A pipe crawler lifts its camera with bars driven by a cross shaft. This housing carries that shaft and covers its drive on the crawler's flat deck.

Datum is the deck, under the shaft. The shaft lies 39 mm up. Its two bearing caps have 34 mm spigots and 50 mm flanges, 3 mm thick. Four M3 screws on a 41 mm circle hold each cap. The lifting bars begin 34 mm from the middle on each side. A second pair of bars pivots on M5 posts with 10 mm pilots, 24 mm forward of the shaft and 24 mm below it.

Inside are a worm wheel of 48 mm on the shaft, and a motor of 36 mm diameter, its axis 7.5 mm up, reaching 130 mm forward. The motor dips through a window in the deck, 36 mm wide and from 29 to 149 mm forward of the shaft. A cable leaves by an M12 gland.

The drive slips at 26 N m, which puts 1,160 N fore and aft on the shaft. Sewage outside, 0.5 bar inside. 300 a year.

Shaft seats, pivot posts and a pressure-tight cover are asked in one place, so I mill them as one piece from a 6061 block and anodise it. Both cap seats are bored in line, which keeps the shaft's bearings true.

The body is 66 mm wide, 1 mm clear of the bars on each side. At the shaft it is 68 mm high, with the roof 2 mm above the worm wheel. Forward it drops to 36 mm and narrows to 50, since only the motor lies there. The side walls are 13.5 mm thick at the shaft, so the M5 post threads stay blind and need no seal.

A groove for 1.5 mm cord runs round the opening. Nine M3 screws hold the foot. The 1,160 N at 39 mm height tips it with 45 N m. The 0.5 bar lifts it with 400 N, 100 mm ahead of the rear edge, which adds 40 N m. The worm's 20° flanks push the shaft up with 420 N, 38 mm ahead of that edge, which adds 16 N m. On the 192 mm from rear edge to front screws, the 101 N m are 526 N, or 263 N for each of the two. An M3 screw of A2-70 yields at 2,260 N, so they hold.

CAD program (CadQuery, mm):

```python
"""Pedestal."""

import math
import cadquery as cq

PITCH = {2: 0.4, 2.5: 0.45, 3: 0.5, 4: 0.7, 5: 0.8, 6: 1, 8: 1.25, 12: 1.5}
CLEARANCE = {2: 2.4, 2.5: 2.9, 3: 3.4, 4: 4.5, 5: 5.5, 6: 6.6, 8: 9}
GROOVES = {2: (2.7, 1.5), 1.5: (2.1, 1.1)}  # O-ring cord: width and depth of its groove
LEAD_IN = 0.5


def ring_of(radius, count, first=0):
    """Points evenly spaced on a circle."""
    return [(radius * math.cos(a), radius * math.sin(a)) for a in (math.radians(first + 360 * k / count) for k in range(count))]


HULL_TOP = 52
LID_T = 5
DECK = HULL_TOP + LID_T
LIFT_AT = cq.Vector(0, 105, 96)
LINK_STEP = cq.Vector(0, -24, -24)  # from an upper pivot to the lower one
PIVOT_D = 10
PIVOT_PILOT, PIVOT_THREAD = 1.5, 9.5
PED_W, PED_FRONT, PED_REAR, PED_TOP, PED_LOW, PED_NECK, PED_FOOT, PED_BEVEL = 33, -161, 38, 68, 36, 25, 4, 3  # from the deck under the shaft
PED_ROOM, PED_ROOF = (19.5, -151, 26, 6.5), 65  # half width, front, rear, corner; height over the worm wheel
PED_SCREWS, PED_BOLTS = [(s * 29, y) for s in (1, -1) for y in (-154, -106, -58)], [(x, 33) for x in (-21, 0, 21)]
PED_GLAND_Y, SHAFT_Z = -139, LIFT_AT.z - DECK
CAP_SPIGOT = 34
CAP_FLANGE = 50
CAP_SCREWS = ring_of(20.5, 4, 45)


def top(z):
    return cq.Workplane("XY", origin=(0, 0, z))


def sink(at, *steps):
    """A round cutter entering the right flank toward -x; steps are (diameter, depth)."""
    corners = [(0, 0)] + [(-depth, d / 2) for d, depth in steps]
    if steps[-1][0]:
        corners.append((-steps[-1][1], 0))
    return cq.Workplane("XY").polyline(corners).close().revolve(360, (0, 0, 0), (1, 0, 0)).translate(at)


def tap(at, d, depth):
    """A blind thread of that depth, with its drilled run-out."""
    core, bottom = d - PITCH[d], depth + 1.6 * PITCH[d]
    return sink(at, (d, 0), (d, depth), (core, depth), (core, bottom), (0, bottom + 0.18 * core))


def pedestal_room(height, y0=PED_ROOM[1], grow=0):
    w, _, y1, r = PED_ROOM
    return (
        top(0)
        .center(0, (y0 + y1) / 2)
        .rect(2 * (w + grow), y1 - y0 + 2 * grow)
        .extrude(height)
        .edges("|Z")
        .fillet(r + grow)
    )


step = -50
run_out = step - 21 - PED_TOP + PED_LOW  # where the bevel ends
slope_foot = step - 12 - PED_TOP + PED_LOW

pedestal = (
    cq.Workplane("YZ", origin=(-PED_W, 0, 0))
    .polyline([
        (PED_FRONT, 0),
        (PED_REAR, 0),
        (PED_REAR, PED_TOP - 10),
        (PED_REAR - 10, PED_TOP),
        (step - 12, PED_TOP),
        (slope_foot, PED_LOW),
        (PED_FRONT + 8, PED_LOW),
        (PED_FRONT, PED_LOW - 8),
    ])
    .close()
    .extrude(2 * PED_W)
    .edges(cq.selectors.NearestToPointSelector((0, slope_foot, PED_LOW)))
    .fillet(10)
)

neck = (
    top(PED_FOOT)
    .polyline([(PED_NECK, PED_FRONT - 1), (PED_W + 1, PED_FRONT - 1), (PED_W + 1, step), (PED_NECK, step)])
    .close()
    .extrude(PED_TOP)
    .edges("|Z and <X and >Y")
    .fillet(6.5)
)
bevel = (
    cq.Workplane("XZ", origin=(0, PED_FRONT, 0))
    .polyline([(PED_NECK - PED_BEVEL, PED_LOW), (PED_NECK, PED_LOW - PED_BEVEL), (PED_NECK, PED_LOW)])
    .close()
    .extrude(PED_FRONT - run_out)
)
bevel_end = cq.Workplane(
    obj=cq.Solid.makeCone(
        PED_BEVEL + 0.5, 0, PED_BEVEL + 0.5, cq.Vector(PED_NECK + 0.5, run_out, PED_LOW), cq.Vector(0, 0, -1)
    )
)
shaft = (PED_W, 0, SHAFT_Z)
seat = (PED_W - 3, 0, SHAFT_Z)
post = (PED_W, LINK_STEP.y, SHAFT_Z + LINK_STEP.z)
flank_cuts = [
    neck,
    bevel,
    bevel_end,
    sink(shaft, (CAP_FLANGE + 0.4, 0), (CAP_FLANGE + 0.4, 3)),
    sink(seat, (CAP_SPIGOT + 2 * LEAD_IN, 0), (CAP_SPIGOT, LEAD_IN), (CAP_SPIGOT, 12)),
    *[tap((PED_W - 3, y, SHAFT_Z + z), 3, 6) for y, z in CAP_SCREWS],
    sink(post, (PIVOT_D, 0), (PIVOT_D, PIVOT_PILOT)),
    tap(post, 5, PIVOT_THREAD),
]
for cutter in flank_cuts:
    pedestal = pedestal.cut(cutter).cut(cutter.mirror("YZ"))

# Room for the lift motor and the worm gear
pedestal = pedestal.cut(pedestal_room(PED_LOW - 5)).cut(pedestal_room(PED_ROOF, step - 8))

# O-ring groove round the room
width, depth = GROOVES[1.5]
groove = pedestal_room(depth, grow=2.5 + width / 2).cut(pedestal_room(depth, grow=2.5 - width / 2))
pedestal = pedestal.cut(groove)

pedestal = (
    pedestal
    .copyWorkplane(top(PED_FOOT))
    .pushPoints(PED_SCREWS)
    .hole(CLEARANCE[3], PED_FOOT)
    .copyWorkplane(top(PED_TOP))
    .pushPoints(PED_BOLTS)
    .cboreHole(CLEARANCE[3], 6, PED_TOP - 35, PED_TOP)
    .copyWorkplane(top(PED_LOW))
    .pushPoints([(0, PED_GLAND_Y)])
    .hole(12, 5)  # M12 x 1.5 gland
)

result = pedestal
```
